- Bed for a robot's forearm drive, on the elbow. Datum: elbow axis (Y), X along the forearm, Z up.
- Below: foot 36 mm wide, top z = 42.5, M4 threads at x = ±14, y = -43 and 14; elbow shell R42 round Y, with R31 lobes at x = ±24.5.
- Two bearing plates, 8 mm thick, y = -18.5 to 18.5 (rear) and -43 to 18.5 (front), stand on z = 36, centred at x = -31 and 49, for a Ø20 tube at y = 0, z = 60. Pins Ø3 at y = ±15 (rear), -38 and 15 (front); M3 screws from below at y = ±9, and -30 and 9. The bearings must line up.
- Motor Ø22 at y = -24.8, z = 60, removable upward.
- Circuit board on z = 72: screws x = 5 and 35, y = -42 and -10.5.
- Hose, Ø13.4 in its grooves, at x = -43, y = 0 and -40, z = 60.
- Three cables up through the foot at about x = -4, y = -41: one Ø4.2 with a plug 9.9 x 10.1 mm that must pass, and two Ø3.
- Gear Ø36.8 on the tube, x = 54.5 to 60.5: no fingers from below. The support of its pinion reaches down to z = 39.5, at y = -28 to -14.8.
- Cover from z = 39 upward, inside: x -44 to 68, y -51 to 19.
- Each plate brings up to about 40 N, the front one also 2 N m of gear reaction. 100 yearly.

Plates, motor, board and hose all need a place on one small bed, and the loads are light. Laser-sintered PA12 gives that shape in one piece at 100 a year.

A print alone would not line up the bearings. So the two plate seats at z = 36 are milled in one set-up, and the pin holes reamed in one jig. Grooves at the seats' ends let the cutter run out.

The deck reaches z = 46, which leaves 3.5 mm over the foot. A web up to z = 56 stiffens the bed between the bearing plates, along one side. It ends at x = 44.5, 0.5 mm short of the front plate. If it ran on to the plate's face at x = 45, a print that comes out slightly long would push that plate out of line. Two of the M4 screws go through the deck and two through the web.

The motor lies in a trough 22.8 mm wide and open on top, so it lifts out. Two 6 mm ribs carry the board above it. The hose snaps into keyholes in a 1.6 mm wall.

Under the gear the bed goes on as a floor, 1 mm clear of the teeth, with a notch for the neighbouring pinion's support. A slot in the deck passes the cables.

The part in CadQuery (millimetres):

```python
"""Carrier."""

import cadquery as cq

ELBOW_OFFSET = 60  # elbow axis to the tube's line
SHELL_L, SHELL_R, WALL = 125, 42, 2
FRAME_T = 8
POST_Y = 20
SLIP = 0.02
POST_HOLES_X = (56, 86)
SINK = {2: (2.4, 4.2, 2.2), 2.5: (2.7, 5.4, 1.6), 3: (3.4, 6, 3.2), 4: (4.5, 8, 4.2)}  # thread: clearance hole, counterbore, its depth
PRINT_PLAY = 0.4  # on each side of the tube and the motor, and from the floor's end to the cover
MODULE = 0.8
FOOT_W = 36
ELBOW_FOOT_Y = (-49, 19)
JOINT_BOARD_Z = 67
JOINT_BOARD_X = [z - JOINT_BOARD_Z for z in POST_HOLES_X]
ROLL_BOARD_ROWS = (-POST_Y, 11.5)
COVER_X = (-46, 70)
COVER_Y = (-53, 21)
COVER_Z = (39, 86)
PLINTH_X, PLINTH_Z, DECK_Z, CRADLE_GAP = (-47, 54), 32, 46, 0.5
ROLL_REAR_X, ROLL_FRONT_X, ROLL_PLATE_Z, ROLL_PLATE_R = -35, 45, 36, 18.5  # bearing plates
ROLL_REAR_BOLTS = (-9, 9)
ROLL_FRONT_BOLTS = (-30, 9)
ROLL_REAR_DOWELS = (-15, 15)
ROLL_FRONT_DOWELS = (-38, 15)
PIN_D = 3
ROLL_FRONT_EDGE = -43
ROLL_PINION_TEETH = 18
ROLL_WHEEL_TEETH = 44
ROLL_CENTRES = MODULE * (ROLL_PINION_TEETH + ROLL_WHEEL_TEETH) / 2
ROLL_MOTOR = dict(d=22, gear=28, can_d=21.8, can=32, encoder=8, boss=12, pcd=18, thread=2, shaft=4, out=15, screws=(45, 135, 225, 315))
CARRIER_BOLTS = [(x, y) for y in (-43, 14) for x in (-14, 14)]  # two through the deck, two through the web
WEB_Y, WEB_Z = 10.5, 56  # web between the bearing plates
GUARD_X, GUARD_Z = (ROLL_FRONT_X + FRAME_T + 0.2, COVER_X[1] - WALL - PRINT_PLAY), 44  # a floor inside the cover keeps fingers from the gears
GUARD_GAP, GUARD_NOTCH_Y = 1, (-29, -14.3)  # its gap to the wheel's teeth, and its notch for the pinion's support
CARRIER_WAY = (-9.8, 1.7, -47.5, -34.5)  # cable slot that a bus plug passes
ROLL_BOARD_AT = (16, -22, 72)
HOSE_ROOT = 13.4
HOSE_R = 20
HOSE_WALL_X = (-43.8, -42.2)
TUBE_D = 20


def block(x, y, z):
    """A block between limits."""
    return cq.Workplane("XY", origin=(x[0], y[0], z[0])).box(x[1] - x[0], y[1] - y[0], z[1] - z[0], centered=False)


def side_plane(x):
    """Sketches on it read Y and Z; it extrudes toward +X."""
    return cq.Workplane("YZ", origin=(x, 0, 0))


def bore(points, z, d, depth):
    """Flat-bottomed holes, down from height z."""
    return cq.Workplane("XY", origin=(0, 0, z)).pushPoints(points).circle(d / 2).extrude(-depth)


def countersunk(thread, depth):
    """Seat of an ISO 10642 screw, 0.1 under the face; it goes up from the origin."""
    r, head = SINK[thread][0] / 2, 1.12 * thread + 0.1
    rim = 0.1 + 0.06 * thread
    return (
        cq.Workplane("XZ")
        .polyline([(0, 0), (head, 0), (head, rim), (r, rim + head - r), (r, depth), (0, depth)])
        .close()
        .revolve(360, (0, 0, 0), (0, 1, 0))
    )


def cradle():
    """The room of the elbow's shell."""
    return cq.Workplane("XZ", origin=(0, SHELL_R, 0)).circle(SHELL_R + CRADLE_GAP).extrude(SHELL_L)


ROLL_BOLTS = [(x + FRAME_T / 2, y, PLINTH_Z) for x, ys in ((ROLL_REAR_X, ROLL_REAR_BOLTS), (ROLL_FRONT_X, ROLL_FRONT_BOLTS)) for y in ys]
ROLL_DOWELS = [(x + FRAME_T / 2, y) for x, ys in ((ROLL_REAR_X, ROLL_REAR_DOWELS), (ROLL_FRONT_X, ROLL_FRONT_DOWELS)) for y in ys]
ROLL_SEATS = [((ROLL_REAR_X - 0.2, ROLL_REAR_X + FRAME_T + 0.2), (-ROLL_PLATE_R - 0.2, ROLL_PLATE_R + 0.3)), ((ROLL_FRONT_X - 0.2, GUARD_X[0]), (ROLL_FRONT_EDGE - 0.2, ROLL_PLATE_R + 0.3))]

y0, y1 = COVER_Y[0] + WALL + 0.2, COVER_Y[1] - WALL - 0.2
ribs = [ROLL_BOARD_AT[0] + x for x in JOINT_BOARD_X]
rows = [ROLL_BOARD_AT[1] + y for y in ROLL_BOARD_ROWS]

carrier = (
    block(PLINTH_X, (COVER_Y[0] + 1, COVER_Y[1] - 1), (PLINTH_Z, COVER_Z[0]))
    .union(block((HOSE_WALL_X[0], ROLL_FRONT_X), (y0, y1), (PLINTH_Z, DECK_Z)))
    .union(block((ROLL_REAR_X + FRAME_T + 0.2, ROLL_FRONT_X - 0.5), (WEB_Y, y1), (DECK_Z, WEB_Z)))  # a web printed slightly long still clears the front plate
)
for x in ribs:  # two ribs carry the board
    carrier = carrier.union(block((x - 3, x + 3), (rows[0] - 4, rows[1] + 4), (DECK_Z, ROLL_BOARD_AT[2])))

# the hose snaps into two keyholes
hose_wall_t = HOSE_WALL_X[1] - HOSE_WALL_X[0]
hose_wall = (
    block(HOSE_WALL_X, (y0, y1 - 6), (DECK_Z, ELBOW_OFFSET + 10))
    .cut(side_plane(HOSE_WALL_X[0]).pushPoints([(0, ELBOW_OFFSET), (-2 * HOSE_R, ELBOW_OFFSET)]).circle(HOSE_ROOT / 2).extrude(hose_wall_t))
    .cut(side_plane(HOSE_WALL_X[0]).pushPoints([(0, ELBOW_OFFSET + 6), (-2 * HOSE_R, ELBOW_OFFSET + 6)]).rect(HOSE_ROOT - 1, 12).extrude(hose_wall_t))
)
carrier = carrier.union(hose_wall)

tube = side_plane(ROLL_REAR_X).center(0, ELBOW_OFFSET).circle(TUBE_D / 2 + PRINT_PLAY).extrude(ROLL_FRONT_X - ROLL_REAR_X)
motor_d = ROLL_MOTOR["d"] + 2 * PRINT_PLAY
motor = (  # open on top, so the motor tilts out
    side_plane(ROLL_REAR_X)
    .center(-ROLL_CENTRES, ROLL_BOARD_AT[2])
    .slot2D(2 * (ROLL_BOARD_AT[2] - ELBOW_OFFSET) + motor_d, motor_d, 90)
    .extrude(ROLL_FRONT_X - ROLL_REAR_X)
)
carrier = carrier.cut(tube).cut(motor)

# floor under the gears; the wheel and the pinion's support slide in along it
guard = (
    block(GUARD_X, (y0, y1), (COVER_Z[0], GUARD_Z))
    .cut(block(GUARD_X, GUARD_NOTCH_Y, (COVER_Z[0], GUARD_Z)))
    .cut(
        side_plane(GUARD_X[0])
        .center(0, ELBOW_OFFSET)
        .circle(MODULE * (ROLL_WHEEL_TEETH + 2) / 2 + GUARD_GAP)
        .extrude(GUARD_X[1] - GUARD_X[0])
    )
)
carrier = carrier.union(block((GUARD_X[0], GUARD_X[0] + WALL), (y0, y1), (PLINTH_Z, COVER_Z[0]))).union(guard)

for x, y in ROLL_SEATS:  # the stock that the print leaves for the mill and the reamer isn't drawn
    carrier = carrier.cut(block(x, y, (ROLL_PLATE_Z, DECK_Z)))
    for end in ((y[0], y[0] + 3), (y[1] - 3, y[1])):  # the cutter runs out into these
        carrier = carrier.cut(block(x, end, (ROLL_PLATE_Z - 0.5, ROLL_PLATE_Z)))
carrier = carrier.cut(bore(ROLL_DOWELS, ROLL_PLATE_Z, PIN_D + SLIP, ROLL_PLATE_Z - PLINTH_Z))

carrier = carrier.cut(
    block((-FOOT_W / 2 - 0.2, FOOT_W / 2 + 0.2), (ELBOW_FOOT_Y[0] - 0.2, COVER_Y[1]), (PLINTH_Z, SHELL_R + CRADLE_GAP))
).cut(cradle())

carrier = carrier.cut(block(CARRIER_WAY[:2], CARRIER_WAY[2:], (DECK_Z - 6, DECK_Z + 6)).edges("|Z").fillet(1))

# lightening pockets
pocket_z = (ROLL_PLATE_Z + 1, DECK_Z)
carrier = carrier.cut(block((26, 30), (y0 + 3, WEB_Y - 3), pocket_z).edges("|Z").fillet(1.5))
carrier = carrier.cut(block((-41, -26), (y0 + 3, -ROLL_PLATE_R - 3), pocket_z).edges("|Z").fillet(2))

carrier = carrier.cut(bore(CARRIER_BOLTS, WEB_Z, SINK[4][0], WEB_Z - SHELL_R))
carrier = carrier.cut(bore([(x, y) for x in ribs for y in rows], ROLL_BOARD_AT[2], 2.3, 5.7))
for p in ROLL_BOLTS:
    carrier = carrier.cut(countersunk(3, ROLL_PLATE_Z - PLINTH_Z).translate(p))

result = carrier
```
